A gear pin in a servo stands in a thin deck of glass-filled nylon and would crush it at stall. Design the piece that goes between them.

Heights count from the floor of the deck's seat. The seat is round, 6.5 across and 1.0 deep, with a 0.15 lead-in; as moulded its diameter varies by -0.07/+0.01. The hardened pin is 2.08 across, has 0.3 chamfers, and stands on the floor, where it must stay fixed. At stall it pushes sideways with 125 N. A steel gear hub, 2.8 across, turns on top of your piece at height 1.1, at up to 3,600 rpm, greased. The wheel on that hub is wide, and its underside runs at 1.2. Temperatures run from -20 to 60 °C. We build 200,000 servos a year, with one of these in each.

The piece has to spread 125 N into nylon and give a steel hub a face to run on. Brass C360 does both and turns quickly from bar.

It fills the seat's 6.5 mm. After the chamfers, 0.7 mm of height bears on the nylon, at 125 / (6.5 x 0.7) = 27 MPa. The bare pin would give 86 MPa over the same height.

The outside carries a straight knurl, 6.54 over its crests. With the seat's spread, the grip stays between 0.03 and 0.11. A 0.15 chamfer leads it in.

The bore is reamed to 2.07, so the pin is held by 0.01. Between the bore's 0.15 mouth and the pin's own chamfer, 0.65 mm grips, at 125 / (2.08 x 0.65) = 92 MPa, which brass bears.

At 1.1 long it stands 0.1 out of the seat. The hub therefore runs on brass and the wheel clears it by 0.1.

The part in FreeCAD (millimetres):

```python
"""Deck bush, drawn upside down: z = 0 is the face that the hub runs on, at height 1.1, and the chamfered end at z = 1.1 goes onto the seat's floor."""

import FreeCAD as App
import Part
from FreeCAD import Vector

DECK_T = 1.0
THRUST = 0.1  # by which the bush stands out of its seat
CENTRE_BORE = 2.1
PIN_PLAY = 0.02
CENTRE_PIN_D = CENTRE_BORE - PIN_PLAY
DECK_BUSH_SEAT, DECK_BUSH_L, DECK_BUSH_BORE = 6.5, DECK_T + THRUST, CENTRE_PIN_D - 0.01
BUSH_END, BUSH_GRIP = 0.15, 0.04  # chamfer and bore mouth; the straight knurl's grip, drawn as a plain cylinder over its crests


def top_edges(part):
    top = part.BoundBox.ZMax
    return [e for e in part.Edges if abs(e.CenterOfMass.z - top) < 1e-3]


seat = DECK_BUSH_SEAT
length = DECK_BUSH_L
bore = DECK_BUSH_BORE
mouth = BUSH_END

ring = Part.makeCylinder((seat + BUSH_GRIP) / 2, length)
ring = ring.makeChamfer(BUSH_END, top_edges(ring))
ring = ring.cut(Part.makeCylinder(bore / 2, length))
ring = ring.cut(Part.makeCone(bore / 2 + mouth, bore / 2, mouth))

result = ring
Part.show(result)
```
